The plastic front cover of a driverless truck is held to a steel side frame at four places: left and right, low and high. Design one bracket for all four; 800 a year.

Seen from above, the planes of two flat faces meet in a line, which is the datum; it is vertical at the lower places, and at the upper ones it leans back 2 degrees, and the frame's screws with it:
- the cover's inner face, ABS 3 mm thick, flat for 32.4 mm from the line. No screw may show through it at the upper places;
- the frame's inner face, 3 mm steel, whose front edge lies about 32 mm behind the line and which runs back from there. The angle between the two faces is 142.4 degrees.

M5 screws come through the frame from outside, 52 mm behind the line, one 20 mm above and one 20 mm below the bracket's middle. At the lower places one more M5 screw comes through the cover, 17 mm from the line at mid-height, and holds a skirt.

The cover comes off for service. Nobody can reach behind the bracket then.

Two flat faces at an angle call for a sheet with one bend. I use 3 mm galvanised DX51D, laser-cut and folded by 37.6 degrees. It needs no paint inside the body.

The short leg is 31.8 long, so it stays on the flat, and 64 high. It is bonded to the cover. Adhesive leaves the outside clean, and that area is plenty for a light cover. The long leg runs 68 back: it bridges the 32 to the frame's edge, and about 36 of it lies on the frame.

Since nobody can hold a nut behind it, all threads are self-clinching M5 nuts in 6.4 holes: two in the long leg, 40 apart, and one in the short leg for the skirt's screw.

The holes lie symmetrically about the middle of the height. Turned over, the same bracket therefore fits the other side. The upper brackets have the third hole too but get no nut there; a single part number is worth one idle hole.

The model, in build123d:

```python
"""Shell bracket. Bonded inside the chamfer of the shell, which is the front cover, and screwed to a side frame.
The line where the two faces' planes meet lies at x = 410, y = 32.2; y runs back, and z = 0 is the middle of the height."""

import math
from collections import namedtuple
from build123d import *

PITCH = {3: 0.5, 4: 0.7, 5: 0.8, 6: 1.0, 8: 1.25, 10: 1.5, 12: 1.75, 16: 2.0}
CLEAR = {3: 3.4, 4: 4.5, 5: 5.5, 6: 6.6, 8: 9.0, 10: 11.0, 12: 13.5, 16: 17.5}
CLINCH = {4: (5.4, 7.9, 2), 5: (6.4, 8.7, 2), 6: (8.7, 11, 4)}  # self-clinching nuts: hole, body, height
SHEET = 3
BEND_R = 3
SIDE_Y = 410
SKIN_X = 37
SKIN_LOW = 260
WALL = 3
SKIN_LINE = [85, (400, 2), 492, (400, 63.5), (100, 20.5), 110]
BODY_Y = 422
CREASE_Y = 389
CREASE_DEPTH = 42
SEAM_DEPTH = 55
SKIN_SECTION = [(CREASE_Y, 0), (BODY_Y - 0.7, CREASE_DEPTH), (BODY_Y, SEAM_DEPTH)]  # y, depth behind the front; the last band has 3 degrees of draft
SKIRT_TOP = 345
Bore = namedtuple("Bore", "at along d depth kind pitch")  # kind: drill, ream, sink, tap (all through), pit (plain), pilot (reamed) or blind (tapped)


def sin(degrees):
    return math.sin(math.radians(degrees))


def cos(degrees):
    return math.cos(math.radians(degrees))


def level(z=0):
    return Plane.XY.offset(z)


def across(x=0):
    """Sketches in (y, z); extrudes toward +x."""
    return Plane.YZ.offset(x)


def grid(u, v, at=(0, 0)):
    return [(at[0] + a, at[1] + b) for a in sorted({-u, u}) for b in sorted({-v, v})]


def outline(plane, corners):
    """A sketch through corners (u, v) or (u, v, radius)."""
    if sum(a[0] * b[1] - a[1] * b[0] for a, b in zip(corners, corners[1:] + corners[:1])) < 0:
        corners = corners[::-1]
    with BuildSketch(plane) as sketch:
        Polygon(*[p[:2] for p in corners], align=None)
        for radius in sorted({p[2] for p in corners if len(p) > 2 and p[2] > 0}):
            spots = [Vector(p[:2]) for p in corners if len(p) > 2 and p[2] == radius]
            fillet([v for v in sketch.vertices() if any((Vector(v.X, v.Y) - s).length < 1e-6 for s in spots)], radius)
    return sketch.sketch


def beside(line, gap):
    """The open line that runs parallel to another, gap to its left."""
    ways = [(Vector(b[:2]) - Vector(a[:2])).normalized() for a, b in zip(line, line[1:])]
    lefts = [Vector(-w.Y, w.X) for w in ways]
    pairs = zip([lefts[0], *lefts], [*lefts, lefts[-1]])
    return [tuple(Vector(p[:2]) + (a + b) * (gap / (1 + a.dot(b))))[:2] for p, (a, b) in zip(line, pairs)]


def folded(plane, line, t, r=BEND_R):
    """The section of a bent sheet that lies to the left of a line, with inside radius r."""
    turns = [(b[0] - a[0]) * (c[1] - b[1]) - (b[1] - a[1]) * (c[0] - b[0]) for a, b, c in zip(line, line[1:], line[2:])]
    near = [0, *(r + t if k > 0 else r for k in turns), 0]
    far = [0, *(r if k > 0 else r + t for k in turns), 0]
    return outline(plane, [(*p, k) for p, k in zip(line, near)] + [(*p, k) for p, k in zip(beside(line, t), far)][::-1])


def bores(plane, points, d, depth, kind="drill", pitch=None):
    """Machined holes that enter at a plane, against its normal."""
    pitch = pitch or (PITCH[d] if kind in ("tap", "blind") else None)
    return [Bore(tuple(plane.from_local_coords((*p, 0))), tuple(-plane.z_dir), d, depth, kind, pitch) for p in points]


def clinch_holes(plane, points, d, t):
    return bores(plane, points, CLINCH[d][0], t)


def sink_d(d):
    return round(2.24 * d, 2)  # ISO 10642


def drilled(holes):
    tools = []
    for hole in holes:
        at = Plane(hole.at, z_dir=hole.along)
        if hole.kind == "sink":
            cone = (sink_d(hole.d) - CLEAR[hole.d]) / 2
            tools += [Solid.make_cylinder(CLEAR[hole.d] / 2, hole.depth, at), Solid.make_cone(sink_d(hole.d) / 2, CLEAR[hole.d] / 2, cone, at)]
        else:
            tools.append(Solid.make_cylinder(hole.d / 2, hole.depth, at))
        if hole.kind == "pilot":  # it ends in the drill's point
            tools.append(Solid.make_cone(hole.d / 2 - 0.25, 0, 0.3 * (hole.d - 0.5), at.offset(hole.depth)))
        if hole.kind == "blind":
            tools.append(Solid.make_cylinder((hole.d - hole.pitch) / 2, hole.depth + 2 * hole.pitch, at))
    add(tools, mode=Mode.SUBTRACT)


def skin_stations():
    """(x, z, lean from upright) at each end of the front line's straights and arcs."""
    x, z, lean = SKIN_X, SKIN_LOW, 0
    stations = [(x, z, lean)]
    for part in SKIN_LINE:
        if isinstance(part, tuple):
            r, turn = part
            x, z, lean = x + r * (cos(lean) - cos(lean + turn)), z + r * (sin(lean + turn) - sin(lean)), lean + turn
        else:
            x, z = x + part * sin(lean), z + part * cos(lean)
        stations.append((x, z, lean))
    return stations


def section_plane(x, z, lean):
    """Across the front line: sketches in (y, depth), with its normal down the line."""
    return Plane((x, 0, z), (0, 1, 0), (-sin(lean), 0, -cos(lean)))


def bracket_plane(z):
    """The section across the shell at a height on its straight front."""
    x0, z0, lean = skin_stations()[2 if z > SKIRT_TOP else 0]
    return section_plane(x0 + (z - z0) * sin(lean) / cos(lean), z, lean)


BRACKET_Z, BRACKET_H, BRACKET_DEPTH, BRACKET_PITCH = (302, 760), 64, 100, 40
FACET = beside([(0, 0), *SKIN_SECTION], 0)[1:3]
FACET_ANGLE = math.degrees(math.atan2(FACET[1][1], FACET[1][0] - FACET[0][0]))


def facet_plane(side, out=0):
    """At the skirt's corner screw, square to the shell's chamfer."""
    reach, normal = 21, Vector(-cos(FACET_ANGLE), side * sin(FACET_ANGLE), 0)
    at = Vector(SKIN_X + reach * sin(FACET_ANGLE), side * (CREASE_Y + reach * cos(FACET_ANGLE)), BRACKET_Z[0])
    return Plane(at + normal * out, z_dir=normal)


def shell_bracket_holes():
    inside, place = facet_plane(1, -WALL), bracket_plane(BRACKET_Z[0])
    hole = Plane(place.to_local_coords(inside.origin), z_dir=place.to_local_coords(inside.origin + inside.z_dir) - place.to_local_coords(inside.origin))
    return clinch_holes(hole, [(0, 0)], 5, SHEET) + clinch_holes(across(SIDE_Y), grid(0, BRACKET_PITCH / 2, (BRACKET_DEPTH - 16, 0)), 5, SHEET)


(y0, d0), _ = beside(FACET, WALL)
at = lambda y: (y, d0 + (y - y0) * math.tan(math.radians(FACET_ANGLE)))
with BuildPart() as bracket:
    extrude(folded(level(), [at(y0 + 4), at(SIDE_Y), (SIDE_Y, BRACKET_DEPTH)], SHEET), BRACKET_H / 2, both=True)
    drilled(shell_bracket_holes())

result = bracket.part
```
